The driven wheel of a small indoor robot turns with its axle, which a belt pulley drives from the left. Distances are from the wheel's middle plane. Two ball bearings of 5 mm bore have their outer faces at 12.8 mm on each side, and their inner rings are 6.8 mm across. The wheel's hub fills the middle to ±8.65 mm and has a D-shaped bore of 5.05 mm with its flat 0.5 mm deep. On the left, two 0.5 mm shims follow the bearing. Then comes a pulley of 5 mm bore, from 13.8 to 28.8 mm, with two M3 set screws at 25.8 mm, a quarter turn apart. The belt runs at 18.5 mm and pulls up to 30 N, at a peak torque of 0.15 N·m. The axle is pushed in from the right, through the wheel held in place. 600 are needed a year.

Bearings, hub and pulley all ask for 5 mm, so the shaft is one diameter, ground to 4.99 mm to slide through them. Assembly from the right suggests a head there: 6.5 mm across and 1 mm thick. It is smaller than the bearing's 6.8 mm inner ring, so it touches nothing that stands still. The pulley and shims close the stack on the left.

One flat, 0.5 mm deep, runs 37.8 mm from the left end through the hub. It drives the wheel and takes one of the pulley's set screws. The other screw presses on the round.

The belt overhangs the left bearing's middle by 7.7 mm. At 30 N that bends the flatted section with 231 N·mm, about 22 MPa, so free-cutting stainless 303 is ample. The axle is turned against a tailstock, which leaves a centre hole in the left end, then ground.

The part in build123d (millimetres):

```python
"""Rear axle."""

import math
from build123d import *

SHAFT_D = 4.99  # 5 g6
FLAT_DEPTH = 0.5
LEAD_IN = 0.3
SHEET = 2
BEARING_W = 4
BEARING_FLANGE_T = 0.8
FRAME_GAP = 20
FRAME_OUT = FRAME_GAP / 2 + SHEET
REAR_BEARING_Y = FRAME_OUT + BEARING_FLANGE_T
AXLE_HEAD_D, AXLE_HEAD_T, REAR_AXLE_END = 6.5, 1, 29
REAR_FLAT_L = REAR_AXLE_END + REAR_BEARING_Y - BEARING_W
CENTRE_DEPTH = 1.4  # 60 degree centre hole in the rear axle


def round_corners(sketch, corners):
    """Rounds the vertex nearest to each (x, y, radius)."""
    for x, y, r in corners:
        if r:
            fillet(sketch.vertices().sort_by_distance((x, y, 0))[0], r)


def rounded_polygon(corners):
    with BuildSketch() as shape:
        Polygon(*[c[:2] for c in corners], align=None)
        round_corners(shape, corners)
    return shape.sketch


def turned(profile):
    """A solid of revolution about z from (r, z) or (r, z, corner radius)."""
    with BuildPart() as part:
        with BuildSketch(Plane.XZ):
            add(rounded_polygon([(*p, 0)[:3] for p in profile]))
        revolve(axis=Axis.Z)
    return part.part


r, head, end = SHAFT_D / 2, -REAR_BEARING_Y, REAR_AXLE_END
with BuildPart() as axle:
    add(turned([(0, head - AXLE_HEAD_T), (AXLE_HEAD_D / 2 - LEAD_IN, head - AXLE_HEAD_T), (AXLE_HEAD_D / 2, head - AXLE_HEAD_T + LEAD_IN), (AXLE_HEAD_D / 2, head), (r, head), (r, end - LEAD_IN), (r - LEAD_IN, end),
                (CENTRE_DEPTH * math.tan(math.radians(30)), end), (0, end - CENTRE_DEPTH)]))
    with Locations((0, r - FLAT_DEPTH, end)):
        Box(SHAFT_D, SHAFT_D, REAR_FLAT_L, align=(Align.CENTER, Align.MIN, Align.MAX), mode=Mode.SUBTRACT)

result = axle.part
```
